Between a robot's base and its lower arm, this link carries both joints' drives and keeps their oil in. From the upright axis and the robot's sole it meets: reducer 1 at height 192 (225 mm spigot, 18 M8 on a 246 mm circle), whose centre gear bears a 196 mm spur wheel at 277 to 293 and runs in a 90 mm bearing at 297; an upright motor 120 mm behind, flange at 328; and, on a level axis 150 mm forward at 445, reducer 2 seated 98 mm to one side (186 mm spigot, 16 M10 on a 204 mm circle) and a motor 46 mm to the other, whose shaft bears that reducer's input gear. Both motors have 100 mm spigots and four M8 at 100 mm; a fixed 60 mm cable tube rises through the middle, in a 75 mm seal at 308 to 316, two cables wrap the neck at heights 238 and 246, a 28 mm stop pin swings 24° each way about a pivot at radius 205, height 292, 22° from forward toward reducer 2's side, with 13 kN, the shoulder peaks at 3.06 kNm, and 1,500 are made yearly.

Two crossing gear rooms, a cable room and two motor seats in one stiff link call for a cored sand casting. Ductile iron holds the threads and takes the stop pin's blows.

The lower room has a radius of 104 mm, 6 mm more than the spur wheel. Just above the reducer's seat the neck is drawn in to a radius of 128 mm, which makes a waist for the cables and leaves at least 15 mm of iron, or 11 mm behind the blind recess in its side.

At the shoulder, the reducer's seat and the motor's pilot are bored from the same side. The input gear sits on the motor's shaft, so the two must share one axis. The seats of reducer 1 and of its centre gear's bearing are likewise both bored from below. Motor 1's pilot has 0.5 mm of play instead, so that its pinion can be slid into mesh.

The stop pin hangs in a slot 28.4 mm wide and 52 mm long. At 24°, the pin's edge stands 26 mm from the middle at the slot's mouth, so the slot's ends stop it there.

CAD program (build123d, mm):

```python
"""Turret."""

import math
from collections import namedtuple
from functools import cache
from build123d import *

Holes = namedtuple("Holes", "name axis level spots d depth kind through spot_face pitch point", defaults=[0])
Bore = namedtuple("Bore", "name axis level spot steps cored reliefs", defaults=[0, ()])  # steps: (diameter, level of its floor)
Flat = namedtuple("Flat", "name axis level u v")
Pocket = namedtuple("Pocket", "name axis level floor u v r")
Groove = namedtuple("Groove", "name axis level line")  # line: the corner circles of its inner wall
Wall = namedtuple("Wall", "name axis level floor line")  # of a cored opening
ArcSlots = namedtuple("ArcSlots", "name axis level floor spot r angles sweep width")  # each reaches sweep degrees to both sides of its angle
Gear = namedtuple("Gear", "module teeth start end")
Motor = namedtuple("Motor", "side length flange spigot spigot_h bolt screw shaft shaft_l corner end_thread")
Reducer = namedtuple("Reducer", "carrier nose flange flange_from flange_to spigot length bore case_spots case_screw carrier_spots carrier_screw")


def polar(r, angle, centre=(0, 0)):
    return centre[0] + r * math.cos(math.radians(angle)), centre[1] + r * math.sin(math.radians(angle))


def ring(r, count, first=0, centre=(0, 0)):
    return tuple(polar(r, first + k * 360 / count, centre) for k in range(count))


def three_fives(r, first, pitch, centre=(0, 0)):
    """Three close-set groups of five screws, between the cranks of a reducer."""
    return tuple(polar(r, first + 120 * g + pitch * k, centre) for g in range(3) for k in range(-2, 3))


def grid(du, dv, centre=(0, 0)):
    return tuple((centre[0] + a * du, centre[1] + b * dv) for a, b in ((-1, -1), (1, -1), (1, 1), (-1, 1)))


def spans(centre, size):
    return tuple((c - s / 2, c + s / 2) for c, s in zip(centre, size))


def shifted(spots, centre, angle=0):
    return tuple(polar(v, angle + 90, polar(u, angle, centre)) for u, v in spots)


def tapped(name, axis, level, spots, m, depth, through=False, spot_face=None, pitch=None):
    return Holes(name, axis, level, spots, m, depth, "tap", through, spot_face, pitch or PITCH[m])


def cleared(name, axis, level, spots, m, depth, spot_face=None):
    return Holes(name, axis, level, spots, CLEARANCE[m], depth, "drill", True, spot_face, 0)


def drilled(name, axis, level, spots, d, depth, through=True, spot_face=None):
    return Holes(name, axis, level, spots, d, depth, "drill", through, spot_face, 0)


def reamed(name, axis, level, spots, d, depth, spot_face=None):
    return Holes(name, axis, level, spots, d, depth, "ream", False, spot_face, 0)


def notch(name, axis, level, floor, u, v=0):
    """A zero mark: a gauge blade drops into the notches of both links when their axis stands at 0."""
    u, v = (span if isinstance(span, tuple) else (span - NOTCH / 2, span + NOTCH / 2) for span in (u, v))
    return Pocket(name, axis, level, floor, u, v, NOTCH / 2 - 0.1)


def corners(points):
    """The corner circles (u, v, r) of a polygon (u, v, radius), anticlockwise; hollow corners have r < 0."""
    points = [(*p, 0)[:3] for p in points]
    if sum(a[0] * b[1] - a[1] * b[0] for a, b in zip(points, points[1:] + points[:1])) < 0:
        points.reverse()
    circles = []
    for before, (u, v, r), after in zip(points[-1:] + points, points, points[1:] + points[:1]):
        a, b = (Vector(p[0] - u, p[1] - v).normalized() for p in (before, after))
        bend = b.cross(a).Z
        centre = Vector(u, v) + (a + b) * (r / abs(bend) if r else 0)
        circles.append((centre.X, centre.Y, math.copysign(r, bend)))
    return circles


PITCH = {3: 0.5, 4: 0.7, 5: 0.8, 6: 1, 8: 1.25, 10: 1.5, 12: 1.75, 16: 2}
CLEARANCE = {3: 3.4, 4: 4.5, 5: 5.5, 6: 6.6, 8: 9, 10: 11, 12: 13.5, 16: 18.5}
LEAD_IN = 0.5
STOCK = 3
DRAFT = 2
MOTOR_SLIDE = 0.5  # play of the pilot of motor 1, which is slid into mesh before its screws are tightened; motor 2's lead-in is as wide
NOTCH = 6
N7 = -0.006
DRILL_POINT = 140
GLAND_DEPTH = 1.5
GLAND_WIDTH = 2.65
PLUG, PLUG_PITCH = 10, 1  # DIN 908 oil plugs
SHOULDER = (150, 445)
CENTRE = (0, 0)
MARK_2 = 70
LARGE_MOTOR = Motor(122, 268, 12, 100, 7, 50, 8, 24, 46, 8.7, 8)
REDUCER_1 = Reducer(180, 205, 266, 20, 32, 225, 75, 61, ring(123, 18), 8, ring(71, 9), 12)
REDUCER_2 = Reducer(150, 180, 221, 22, 42, 186, 80, 30, ring(102, 16), 10, three_fives(59, 90, 16.5), 10)
CARRIER_1 = 160
CARRIER_2 = -140
STOP_PIN_TURN = -22
TAIL_R = 230
WHEEL_1_TEETH, PINION_1_TEETH = Gear(2, 96, 277, 293), Gear(2, 24, 275, 295)
MOTOR_1_AT = (-WHEEL_1_TEETH.module * (WHEEL_1_TEETH.teeth + PINION_1_TEETH.teeth) / 2, 0)
MOTOR_1_FACE, MOTOR_2_FACE, TURRET_SIDE, TURRET_CEILING = 328, 46, -95, 298
TURRET_SOLE, CASE_2_SEAT = CARRIER_1 + REDUCER_1.flange_to, CARRIER_2 + REDUCER_2.flange_to
TURRET_NECK = [(0, 180), (137, 189, 3), (140, 230, 5), (128, 236, 5), (128, 254, 5), (145, 260, 5), (142, 282, 20), (112, 309, 20), (0, 314)]
TURRET_GEAR_ROOM = [(0, 180), (109, 180), (109, 240), (104, 250), (104, TURRET_CEILING, 5), (28, TURRET_CEILING), (28, 330), (0, 330)]
TURRET_BARREL = [(0, -119), (126, -119, 5), (131, 0), (129, 36, 14), (0, 36)]
MOTOR_CORE = LARGE_MOTOR.spigot / 2 - 4  # radius of the cored holes under both motors
TURRET_OIL_ROOM = [(0, -125), (90, -125), (90, -62), (116, -54, 10), (116, 20, 14), (MOTOR_CORE, 23), (MOTOR_CORE, 55), (0, 55)]
PINION_1_ROOM = [(0, 271), (51, 271, 6), (51, 310), (MOTOR_CORE, 316), (MOTOR_CORE, 345), (0, 345)]
TURRET_COLUMN = [(-33, 300, 16), (112, 296, 18), (250, 372, 26), (*SHOULDER, 124), (-25, 438, 24)]
MOTOR_PAD = [(-185, 261, 14), (-57.5, 261, 14), (-57.5, 333, 9), (-185, 333, 9)]
PAD_BRIDGE = ((-80, -30), (270, 326))
TURRET_STEP = [(-47, 380, 12), (-46, 470, 12), (40, 480, 12), (40, 380, 12)]
EYE_RIB = [(-10, 440, 8), (-3, 568, 30), (140, 572, 8), (140, 440, 8)]
EYE = [(31, 534, 16), (24, 512, 9)]
TAIL_LUG = [(-246, 255, 7), (-214, 255, 7), (-208, 266, 7), (-170, 268, 7), (-170, 316, 7), (-215, 294, 30), (-246, 291, 9)]
SIDE_PANEL = [(-33, 326, 8), (14, 326, 8), (-14, 388, 8), (12, 408, 8), (14, 482, 6), (-29, 432, 10)]
STOP_LUGS = ([(-8, 390, 6), (42, 407, 6), (68, 380, 6), (15, 353, 6)], [(118, 330, 6), (171, 330, 6), (180, 282, 6), (118, 280, 6)])
LUG_GUSSET, GUSSET_TOP = [(14, 366, 6), (29, 336, 5)], -107
STOP_LUG_TOP, PIN_LUG_SIDE, TURRET_RIM = -129, -110, -116
NECK_LUG, TIE_BOSSES = ((-152, -120), (195, 216)), (((-121, 265), -92), ((-70, 265), -134))
CENTRE_BEARING, TUBE_SEAL_SEAT = 297, 316
STOP_SOCKET = (28.4, 52)
STOP_MOUTH = 268
STOP_PIVOT = 292
STOP_PIN_AT = (205, 0)
PIN_LUG = [(120, STOP_MOUTH - STOCK - 2, 12), (222, STOP_MOUTH - STOCK - 2, 12), (226, 360, 12), (120, 360, 12)]
CABLE_ROOM = [(-33, 321, 8), (62, 321, 8), (22, 400, 40), (18, 478, 6), (-33, 434, 10)]
TURRET_COVER_SPOTS = ((-40, 330), (-40, 428), (25, 484), (68, 328))
SYNC_WINDOW = ((56, 80), (214, 244))  # a blind recess
BRACKET_SPOTS = ((-38, -15), (-38, 15))
TURRET_CLAMP = ((22, 266), -38, -146)  # middle, turn, level
TAIL_PIN_AT, TAIL_FACE = (-TAIL_R, 0), 257
TAIL_HOLES = cleared("knock-out and clamping holes", "-Z", TAIL_FACE - 2, (TAIL_PIN_AT, (-200, 0)), 6, 52)
STOP_PIVOT_HOLE = drilled("stop pin pivot", "+X", STOP_PIN_AT[0] + 28, ((0, STOP_PIVOT),), 12.5, 15, True, (20, 13))  # in a crash the pin bends before this screw shears
TURRET_PLUGS = tapped("oil plugs", "+Y", MOTOR_2_FACE, (polar(80, 90, SHOULDER), polar(80, -90, SHOULDER)), PLUG, 26, True, None, PLUG_PITCH)
TURRET_FILLER = tapped("axis 1 filling plug", "+Y", 63, ((MOTOR_1_AT[0], 300),), PLUG, 14, True, (18, 6), PLUG_PITCH)
TURRET_CUTS = [
    Flat("motor 2 face", "+Y", MOTOR_2_FACE, (-56, 290), (336, 580)),
    Pocket("cover face", "+Y", MOTOR_2_FACE + STOCK, MOTOR_2_FACE, (-56, 250), (315, 340), 8.5),
    Bore("motor 2 lead-in", "+Y", MOTOR_2_FACE, SHOULDER, ((LARGE_MOTOR.spigot + MOTOR_SLIDE, MOTOR_2_FACE - 1.5),), 2 * MOTOR_CORE),
    tapped("motor 2 screws", "+Y", MOTOR_2_FACE, grid(LARGE_MOTOR.bolt, LARGE_MOTOR.bolt, SHOULDER), 8, 15),
    tapped("cover screws", "+Y", MOTOR_2_FACE, TURRET_COVER_SPOTS, 4, 10),
    TURRET_PLUGS,
    TURRET_FILLER,
    notch("axis 2 mark", "-Y", TURRET_RIM, TURRET_RIM + 3, (SHOULDER[0] + 84, SHOULDER[0] + 112), SHOULDER[1] + MARK_2),
    Bore("reducer 2 rim and seat", "-Y", STOP_LUG_TOP, SHOULDER, ((256, TURRET_RIM), (REDUCER_2.flange + 5, CASE_2_SEAT), (REDUCER_2.spigot, -58)), 180),
    Bore("motor 2 pilot", "-Y", 23, SHOULDER, ((LARGE_MOTOR.spigot, MOTOR_2_FACE),), 2 * MOTOR_CORE),
    tapped("reducer 2 screws", "-Y", CASE_2_SEAT, shifted(REDUCER_2.case_spots, SHOULDER), 10, 19),
    tapped("clamp bracket screws", "-Y", TURRET_CLAMP[2], shifted(BRACKET_SPOTS, *TURRET_CLAMP[:2]), 6, 12, False, (26, 4)),
    Flat("sole", "-Z", TURRET_SOLE, (-142, 142), (-142, 142)),
    Bore("reducer 1 seat", "-Z", TURRET_SOLE, CENTRE, ((REDUCER_1.spigot, 238),), 218),
    Bore("centre gear bearing and tube seal", "-Z", TURRET_CEILING, CENTRE, ((90 + N7, CENTRE_BEARING + 10), (82, TUBE_SEAL_SEAT - 8), (75, TUBE_SEAL_SEAT), (64, 322)), 56),
    tapped("reducer 1 screws", "-Z", TURRET_SOLE, REDUCER_1.case_spots, 8, 16),
    reamed("calibration pin", "-Z", TAIL_FACE, (TAIL_PIN_AT,), 10, 14, (18, 4)),
    TAIL_HOLES,
    Flat("motor 1 face", "+Z", MOTOR_1_FACE, (-220, -57), (-100, 100)),
    Bore("motor 1 pilot", "+Z", MOTOR_1_FACE, MOTOR_1_AT, ((LARGE_MOTOR.spigot + MOTOR_SLIDE, MOTOR_1_FACE - 9),), 2 * MOTOR_CORE),
    tapped("motor 1 screws", "+Z", MOTOR_1_FACE, grid(LARGE_MOTOR.bolt, LARGE_MOTOR.bolt, MOTOR_1_AT), 8, 16),
]
STOP_SOCKET_CUTS = [
    Bore("stop pin mouth", "-Z", STOP_MOUTH - 4, STOP_PIN_AT, ((56, STOP_MOUTH),)),
    Pocket("stop pin socket", "-Z", STOP_MOUTH, STOP_PIVOT + 22, *spans(STOP_PIN_AT, STOP_SOCKET), 13),
    STOP_PIVOT_HOLE,
    tapped("stop pin pivot thread", "+X", STOP_PIN_AT[0] - STOP_SOCKET[0] / 2, STOP_PIVOT_HOLE.spots, 12, 21),
]


def point(axis, level, u=0, v=0):
    return Vector({"X": (level, u, v), "Y": (u, level, v), "Z": (u, v, level)}[axis[-1]])


def sign(axis):
    return -1 if axis[0] == "-" else 1


def seat(axis, level=0, spot=CENTRE, turn=0):
    """The place on a face whose z looks along the axis."""
    return Plane(point(axis, level, *spot), point(axis, 0, 1, 0), point(axis, sign(axis))).location * Rot(0, 0, turn)


def oblong(u, v, r=0):
    return corners([(u[0], v[0], r), (u[1], v[0], r), (u[1], v[1], r), (u[0], v[1], r)])


def wraps(circles, inset=0):
    """Where a taut band round the circles meets, passes and leaves each: (centre, radius, three points)."""
    circles = [(u, v, r - inset) for u, v, r in circles]
    if len(circles) == 1:
        return [((u, v), r, [polar(r, start + 90 * k, (u, v)) for k in range(3)]) for u, v, r in circles for start in (0, 180)]
    normals = [math.degrees(math.atan2(b[1] - a[1], b[0] - a[0]) - math.acos((a[2] - b[2]) / math.dist(a[:2], b[:2]))) for a, b in zip(circles, circles[1:] + circles[:1])]
    arcs = []
    for (u, v, r), start, end in zip(circles, normals[-1:] + normals, normals):
        sweep = (end - start) % 360 if r > 0 else -((start - end) % 360)
        arcs.append(((u, v), r, [polar(r, start + sweep * k / 2, (u, v)) for k in range(3)]))
    return arcs


def outline(circles, axis, level, inset=0):
    """The sketch inside that band."""
    if len(circles) == 1:
        return Face(Wire.make_circle(circles[0][2] - inset, Plane(seat(axis, level, circles[0][:2], 37))))
    arcs, edges = wraps(circles, inset), []
    for (_, r, spots), (_, _, following) in zip(arcs, arcs[1:] + arcs[:1]):
        if r:
            edges.append(Edge.make_three_point_arc(*(point(axis, level, *s) for s in spots)))
        edges.append(Edge.make_line(point(axis, level, *spots[2]), point(axis, level, *following[0])))
    return Face(Wire(edges))


def prism(circles, axis, start, end, inset=0):
    with BuildPart() as part:
        extrude(outline(circles, axis, start, inset), abs(end - start), dir=point(axis, end - start).normalized())
    return part.part


def pillow(circles, axis, widest, *ends, edge=0, draft=DRAFT, inset=0):
    """A cast or moulded body: the outline at its widest level, drafted toward one or two ends, whose edges are rounded."""
    with BuildPart() as part:
        loft([outline(circles, axis, level, inset + abs(level - widest) * math.tan(math.radians(draft))) for level in sorted((widest, *ends))], ruled=True)
        if edge:
            fillet([e for e in part.edges() if any(abs((e @ 0.5).dot(point(axis, 1)) - end) < 1e-4 for end in ends)], edge)
    return part.part


def spun(profile, axis="Z", spot=CENTRE, level=0):
    """A profile (radius, level, corner radius) revolved about the axis through the spot."""
    with BuildPart() as part:
        revolve(seat(axis, level, spot, 37) * outline(corners(profile), "Y", 0), Axis(point(axis, 0, *spot), point(axis, 1)))
    return part.part


def pilot_drill(holes):
    """Diameter and full depth of the drill that goes first."""
    if holes.kind == "tap":
        return round(holes.d - holes.pitch + 0.01, 1), holes.depth + (0 if holes.through else 2.5 * holes.pitch)
    if holes.kind == "ream":
        return round(holes.d - 0.2, 1), holes.depth + 1
    return holes.d, holes.depth


def hole_profile(holes):
    d, depth = pilot_drill(holes)
    wide, up = holes.spot_face or (holes.d, 0.5)
    profile = [(0, up), (wide / 2, up)] + ([(wide / 2, 0), (holes.d / 2, 0)] if holes.spot_face else [])
    if holes.kind == "spot face":
        return profile[:3] + [(0, 0)]
    profile.append((holes.d / 2, -holes.depth))
    if holes.through:
        return profile + [(0, -holes.depth)]
    if d < holes.d:
        profile += [(d / 2, -holes.depth), (d / 2, -depth)]
    return profile + [(0, -depth - (d <= 25) * d / 2 / math.tan(math.radians((holes.point or DRILL_POINT) / 2)))]


def is_seat(step, d):
    """Small inner steps of a bore are only clearance, and stay as drilled."""
    return step == 0 or d > 27


def has_lead_in(bore, step, depth):
    d = bore.steps[step][0]
    return step == 0 or is_seat(step, d) and depth >= 7 and d not in bore.reliefs


def bore_profile(bore):
    """A stepped bore with a lead-in at its mouth and at each seat."""
    profile, top = [(0, STOCK), (bore.steps[0][0] / 2 + LEAD_IN, STOCK)], 0
    for step, (d, level) in enumerate(bore.steps):
        floor = -abs(level - bore.level)
        profile += [(d / 2 + LEAD_IN, top), (d / 2, top - LEAD_IN)] if has_lead_in(bore, step, top - floor) else [(d / 2, top)]
        profile.append((d / 2, top := floor))
    return list(dict.fromkeys(profile)) + [(0, top)]


def slot_arcs(slots, angle, inset=0):
    """The four arcs round one of the ArcSlots, anticlockwise and in the form of wraps()."""
    half, first, last = slots.width / 2 - inset, angle - slots.sweep, angle + slots.sweep
    sides = [(slots.spot, way * slots.r + half, [polar(slots.r + way * half, a, slots.spot) for a in (first, angle, last)[::way]]) for way in (1, -1)]
    ends = [(centre, half, [polar(half, start + 90 * k, centre) for k in range(3)]) for centre, start in ((polar(slots.r, last, slots.spot), last), (polar(slots.r, first, slots.spot), first + 180))]
    return [sides[0], ends[0], sides[1], ends[1]]


def arc_slot(slots, angle):
    rim = Wire([Edge.make_three_point_arc(*(point(slots.axis, slots.level, *s) for s in spots)) for *_, spots in slot_arcs(slots, angle)])
    with BuildPart() as slot:
        extrude(Face(rim), abs(slots.floor - slots.level), dir=point(slots.axis, -sign(slots.axis)))
    return slot.part


def cutters(feature):
    """What a machined feature takes away."""
    if isinstance(feature, Flat):
        return [prism(oblong(feature.u, feature.v), feature.axis, feature.level, feature.level + sign(feature.axis) * 4 * STOCK)]
    if isinstance(feature, Pocket):
        return [prism(oblong(feature.u, feature.v, feature.r), feature.axis, feature.level + sign(feature.axis), feature.floor)]
    if isinstance(feature, Wall):
        return [prism(feature.line, feature.axis, feature.level + sign(feature.axis), feature.floor)]
    if isinstance(feature, Groove):
        ends = feature.level + sign(feature.axis), feature.level - sign(feature.axis) * GLAND_DEPTH
        return [prism(feature.line, feature.axis, *ends, -GLAND_WIDTH) - prism(feature.line, feature.axis, *ends)]
    if isinstance(feature, ArcSlots):
        return [arc_slot(feature, angle) for angle in feature.angles]
    if isinstance(feature, Bore):
        return [spun(bore_profile(feature), feature.axis, feature.spot, feature.level)]
    return [spun(hole_profile(feature), feature.axis, spot, feature.level) for spot in feature.spots]


def machine(*features, turn=0):
    """Cuts faces, bores, pockets, grooves and holes in the piece that is being built, turned about its z."""
    for feature in features:
        add([Rot(0, 0, turn) * cutter for cutter in cutters(feature)], mode=Mode.SUBTRACT)


@cache
def turret_skin():
    with BuildPart() as eye:
        add(pillow(corners(EYE_RIB), "Y", 0, -10, 10, edge=5, draft=4))
        add(pillow(EYE, "Y", 0, -11, 11, draft=-12), mode=Mode.SUBTRACT)
    with BuildPart() as skin:
        add(pillow(TURRET_COLUMN, "Y", 0, TURRET_SIDE, MOTOR_2_FACE + STOCK, edge=7, draft=1.5))
        add(pillow(corners(SIDE_PANEL), "Y", TURRET_SIDE - 1, TURRET_SIDE + 3, draft=40), mode=Mode.SUBTRACT)
        add(spun(TURRET_BARREL, "Y", SHOULDER))
        fillet(skin.edges(Select.NEW), 3)
        add(spun(TURRET_NECK))
        fillet(skin.edges(Select.NEW), 6)
        add(pillow(corners(MOTOR_PAD), "Y", 0, -66, 66, edge=6, draft=1.5))
        add(pillow(oblong(*PAD_BRIDGE, 10), "Y", 0, -64, 40, edge=5, draft=1.5))
        add(pillow(corners(TAIL_LUG), "Y", 0, -15, 15, edge=5))
        add(pillow(corners(PIN_LUG), "Y", 0, PIN_LUG_SIDE, 14, edge=6, draft=1.5))
        add(pillow(corners(TURRET_STEP), "Y", 0, -34, 34, edge=8))
        add(eye.part)
        add([pillow(corners(lug), "Y", -60, STOP_LUG_TOP, edge=3) for lug in STOP_LUGS])
        add([pillow([(*spot, 15)], "Y", -85, TURRET_CLAMP[2] - 2, edge=2, draft=4) for spot in shifted(BRACKET_SPOTS, *TURRET_CLAMP[:2])])
        fillet(skin.edges(Select.NEW), 3)
        add(pillow(LUG_GUSSET, "Y", TURRET_SIDE + 4, GUSSET_TOP, edge=2, draft=5))
        add(pillow(oblong(*NECK_LUG, 6), "Y", 0, -12, 12, edge=3))
        add([pillow([(*spot, 9)], "Y", 0, end, edge=3, draft=1.2) for spot, end in TIE_BOSSES])
        add(pillow(oblong(*SYNC_WINDOW, 5), "Y", -135, -110), mode=Mode.SUBTRACT)
    return skin.part


@cache
def turret_room():
    with BuildPart() as room:
        add(spun(TURRET_GEAR_ROOM))
        add(spun(PINION_1_ROOM, "Z", MOTOR_1_AT))
        add(pillow(corners(CABLE_ROOM), "Y", 55, TURRET_SIDE + 14, edge=3, draft=0.5))
        add(spun(TURRET_OIL_ROOM, "Y", SHOULDER))
    return room.part


@cache
def make_turret():
    with BuildPart() as turret:
        add(turret_skin())
        add(turret_room(), mode=Mode.SUBTRACT)
        machine(*TURRET_CUTS)
        machine(*STOP_SOCKET_CUTS, turn=STOP_PIN_TURN)
    return turret.part


result = make_turret()
```
